The housing of an air-driven indexing table has a rear face 180 mm wide and at least 60.5 high, and this plate must shut its two 40 mm cylinders at (±40, 33) against 8 bar, over 49 mm sealing rings let into the housing, and link its air passages. In x from the centre, to the right as seen from the housing's front, and height above the base, it joins (67, 42.7) with (8.5, 44.5) and (0, 44.8), (67, 22.2) with (0, 28.6), and (−64.5, 18.5) with (−8.5, 34); a fourth line joins (−67, 42.7) and (8.5, 34) with the left cylinder, a fifth joins (−8.5, 42.4) with the right one, and these two must be exchangeable. Each of these ten passages has its own sealing ring in the housing, in a seat 8.6 mm wide at (8.5, 44.5) and (±8.5, 34) and 6.2 mm at the others. M6 threads wait at (±62, 52), (±60, 8.5) and (0, 20), and 600 plates are needed a year.

Five air lines have to cross inside one flat plate. I mill it from 6061, 142 x 59.5 x 10 mm, and anodise it. Each line is one straight 2.95 mm drilling from an edge, its mouth to be closed by a pressed-in ball, with short holes up to the sealing face.

Near (−8.5, 34) the third and fourth lines pass with their axes only about 2 mm apart, so they can't share a layer. Three drillings lie 3 mm under the sealing face and two lie 6.8 mm under it. That leaves 0.85 mm between the layers and 1.7 mm to the outside, which sets the thickness.

The fourth and fifth lines each open into both cylinders through M3 threads. A plug shuts one opening of each, and moving the two plugs exchanges the lines.

With 8 bar on both 49 mm seals and the ten small ones the plate is pushed off with about 3,330 N, about 665 N for each M6. The screws are countersunk, so the back stays flat.

CAD program (OpenSCAD, mm):

```openscad
// Stop plate. Sealing face at z = 0.

$fn = 96;
eps = 0.01;

M3 = [3, 0.5];
CLEAR_M6 = 6.6;
SUNK_M6 = 13.44;  // heads to ISO 10642
EDGE = 0.5;
VALVE = [-64.5, 18.5];
REAR_W = 142;
REAR_T = 10;
REAR_LOW = 0.5;
REAR_HIGH = 60;
REAR_SCREWS = [[-62, 52], [62, 52], [-60, 8.5], [60, 8.5], [0, 20]];
FEED_D = 2.5;
DRILLING_D = 2.95;

// from end to end of the housing
LANE_A = [67, 42.7];
LANE_B = [67, 22.2];
LANE_X = [-67, 42.7];
LANE_Y = VALVE;

// into a smaller cylinder inside the housing
REAR_FEED_A = [0, 44.8];
REAR_FEED_B = [0, 28.6];

// change over to reverse
OPEN_TO_BORES = [[-40, 39.6], [32, 37.7]];
SHUT_TO_BORES = [[40, 30.4], [-32, 45.1]];

ROD_X = 8.5;
CHECK_A = [ROD_X, 44.5];
CHECK_X = [ROD_X, 34];
CHECK_Y = [-ROD_X, 34];
WAIST_LINK = [-ROD_X, 42.4];
NEAR_LAYER = 3;
FAR_LAYER = 6.8;
REAR_LINK_TAP = 6;
NEAR_DRILLINGS = [[LANE_A, REAR_FEED_A], [LANE_B, REAR_FEED_B], [LANE_Y, CHECK_Y]];
FAR_DRILLINGS = [[LANE_X, SHUT_TO_BORES[0]], [OPEN_TO_BORES[1], SHUT_TO_BORES[1]]];
NEAR_LINKS = [LANE_A, LANE_B, LANE_Y, REAR_FEED_A, REAR_FEED_B, CHECK_A, CHECK_Y];
FAR_LINKS = [LANE_X, WAIST_LINK];
REAR_TAPPED_LINKS = concat([CHECK_X], OPEN_TO_BORES, SHUT_TO_BORES);

function core(thread) = thread[0] - thread[1];

module bore(diameter, depth) {
    translate([0, 0, -depth])
        cylinder(h = depth + eps, d = diameter);
}

module tapped(thread, depth) {
    bore(thread[0], depth);
    bore(core(thread), depth + 2 * thread[1]);
}

// Countersunk from the rear face, right through the plate
module screw_hole() {
    translate([0, 0, -REAR_T - eps]) {
        cylinder(h = REAR_T + 2 * eps, d = CLEAR_M6);
        cylinder(h = SUNK_M6 / 2 + eps, r1 = SUNK_M6 / 2 + eps, r2 = 0);
    }
}

// Cross drilling from the plate's side through first to last, with a 118 degree point
module cross_drill(first, last, layer) {
    out = (first - last) / norm(first - last);
    to_edge = (REAR_W / 2 - abs(first.x)) / abs(out.x);
    mouth = first + out * to_edge;
    depth = norm(mouth - last) + DRILLING_D / 2;
    r = DRILLING_D / 2;

    translate([mouth.x, mouth.y, -layer])
        rotate([0, 90, atan2(out.y, out.x)])
            rotate_extrude()
                polygon([[0, -depth - r / tan(118 / 2)], [r, -depth], [r, 1], [0, 1]]);
}

module blank() {
    height = REAR_HIGH - REAR_LOW;
    translate([0, (REAR_LOW + REAR_HIGH) / 2, -REAR_T])
        linear_extrude(REAR_T)
            hull() {
                square([REAR_W - 2 * EDGE, height], center = true);
                square([REAR_W, height - 2 * EDGE], center = true);
            }
}

module plate() {
    difference() {
        blank();
        for (p = REAR_SCREWS) translate(p) screw_hole();
        for (p = NEAR_LINKS) translate(p) bore(FEED_D, NEAR_LAYER);
        for (p = FAR_LINKS) translate(p) bore(FEED_D, FAR_LAYER);
        for (p = REAR_TAPPED_LINKS) translate(p) tapped(M3, REAR_LINK_TAP);
        for (line = NEAR_DRILLINGS) cross_drill(line[0], line[1], NEAR_LAYER);
        for (line = FAR_DRILLINGS) cross_drill(line[0], line[1], FAR_LAYER);
    }
}

plate();
```
